- Sixteen a year, for the legs of a subsea saw's frame. Each carries the pivot of one gripping jaw.
- Datum: the pivot's axis and the mid-plane of the leg, a 15 mm structural steel plate. The plate's nearest edge is 135 mm from the axis. Its hole can be cut to suit.
- The jaw's two plates straddle the leg, with their inner faces 25 mm to each side of the mid-plane.
- Two bronze bushes enter from opposite ends. Each has a 60 mm seat, 21 mm long, and a flange 90 mm across and 3 mm thick. They are a press fit.
- The pin is 50 mm across.
- Load: up to 85 kN square to the axis, while the jaw grips. The jaw turns slowly through 88 degrees.
- Seawater, with grit.

A bush in the bare 15 mm plate would see 85,000 / (50 × 15) = 113 MPa. The boss therefore fills the space between the jaw plates: 43 mm long, which with two 3 mm flanges leaves 0.5 mm at each side. The bushes then bear on 42 mm, at 40 MPa.

It is turned from S355, because it is welded into a plate of the same steel. A 120 mm body passes through the plate and spreads the load to 47 MPa on the plate's edge. A 136 mm collar seats on the outer surface, which sets the depth and squares the boss before welding. Both ends stand 14 mm proud of the plate and leave room for a fillet weld all round.

Welding pulls a bore out of round, so the 60 mm bore is finished afterwards. Its 1 mm chamfers lead the bushes in.

The part in CadQuery (millimetres):

```python
"""Pivot boss."""

import cadquery as cq

FACE_T = 15
BOSS_D = 120
BOSS_COLLAR_D = 136
BOSS_L = 43
BOSS_BORE = 60

result = (
    cq.Workplane("XY", origin=(0, 0, -BOSS_L / 2))
    .circle(BOSS_D / 2)
    .extrude(BOSS_L / 2 + FACE_T / 2)
    .faces(">Z")
    .workplane()
    .circle(BOSS_COLLAR_D / 2)
    .extrude(BOSS_L / 2 - FACE_T / 2)
    .faces(">Z")
    .workplane()
    .hole(BOSS_BORE)
    .faces("<Z or >Z")
    .edges()
    .chamfer(1)
)
```
